- Keeps the rear eye of a linear actuator in the middle of a box-shaped robot arm. One sits on each side of the eye; 60 a year.
- Datum: middle of the arm, measured along the pin.
- The pin is 10 mm thick and runs from wall to wall. The walls' inner faces are 67.5 mm either side of the middle.
- The eye is 20 mm wide, and swings by a degree or so.
- The actuator's thrust goes through the pin. This part only feels the actuator's sideways weight, about 23 N in a 2 g shock.
- It is slipped on by hand before the walls close the box.
- Sheltered, sometimes damp.

Between eye and wall there are 67.5 − 10 = 57.5 mm. I cut the sleeve to 57.3 mm, so that 0.2 mm of play is left and the eye can swing without rubbing hard.

A force of 23 N asks for no strength, so the cheapest form wins: stock 6061-T6 tube, 14 mm outside with a 1.5 mm wall, sawn and tumbled. The 11 mm bore is 1 mm larger than the pin. It goes on easily by hand and needs no machining. The tube cannot slip over the eye either, as it meets its flat flank with a full ring.

Grooves and clips on the pin would also centre the eye, but the pin would then need turning. Tumbling takes the saw's burrs off both ends.

CAD program (CadQuery, mm):

```python
"""Rear sleeve. z runs along the pin toward the wall; z = 0 is the end at the eye, about 10 mm from the middle of the arm."""

import cadquery as cq

BOOM_W = 141
BOOM_T = 3
BOOM_IN = BOOM_W / 2 - BOOM_T
ROD_D = 20
SLEEVE_D, SLEEVE_WALL = 14, 1.5

d = SLEEVE_D
length = BOOM_IN - ROD_D / 2 - 0.2
wall = SLEEVE_WALL

result = (
    cq.Workplane("XY")
    .circle(d / 2)
    .circle(d / 2 - wall)
    .extrude(length)
)
```
